Design the pivot housing of a suspension arm. It is fixed across the arm and holds the bushes that turn on a stationary pin.

- Arm: square steel tube, 40 × 40 × 2 mm, open at the pivot end. The housing passes through both side walls on the tube's centre line.
- Bushes: two flanged sintered bronze bushes, 25 mm bore, 30 mm outside, 20 mm long overall, with a flange 35 × 2.5 mm. One goes in from each side.
- Length over both flanges: 48 mm.
- Side moment from a laden skid turn: 160 N·m.
- Swing: about 7° in all.
- Grease: an M6 nipple with 4.5 mm of thread, reached through the tube's open end. It must touch neither pin nor bushes.
- The bushes must be in line after the arm is finished.
- Mud and water. 80 a year.

Welding will pull any finished bore out of line, and that decides the process. The boss is turned from S355 with its bore left small, welded into the arm, and only then bored to 30 mm for both bushes in one pass.

It is 43 mm long, which with two 2.5 mm flanges makes the 48 mm. It stands 1.5 mm proud of the tube on each side, giving the weld an edge. The outside is 35 mm: the flanges are fully backed, and it still fits the tube's 36 mm inside width. A 2.5 mm wall remains.

The side moment becomes a couple on bushes with centres 28 mm apart: 160 / 0.028 = 5.7 kN, or 11 MPa on each bush.

Each bush reaches 17.5 mm in, leaving 8 mm between them for grease. The M6 hole enters at mid-length, so the nipple's thread passes between the bushes and stops 0.5 mm short of the pin.

The model, in CadQuery:

```python
"""Front arm boss."""

import cadquery as cq

BOSS_L = 42
BUSH_T = 3
FRONT_BUSH_OD = 30
FRONT_BUSH_T = 2.5
FRONT_BOSS_D = 35
FRONT_BOSS_L = BOSS_L + 2 * (BUSH_T - FRONT_BUSH_T)


def ring(outside, bore, length, edge=0.5):
    """A sleeve from z = 0, with chamfered ends."""
    return (
        cq.Workplane("XY")
        .circle(outside / 2)
        .circle(bore / 2)
        .extrude(length)
        .faces("<Z or >Z")
        .edges()
        .chamfer(edge)
    )


FRONT_ARM_BOSS = (FRONT_BOSS_D, FRONT_BUSH_OD, FRONT_BOSS_L)


def nipple_hole(outside, length):
    """Grease goes in between the bushes, and drives the dirt out at their ends."""
    return cq.Workplane("YZ", origin=(0, 0, length / 2)).circle(3).extrude(outside)  # M6


def greased_boss(outside, bore, length):
    return ring(outside, bore, length).cut(nipple_hole(outside, length))


def make_front_arm_boss():
    return greased_boss(*FRONT_ARM_BOSS)


result = make_front_arm_boss()
```
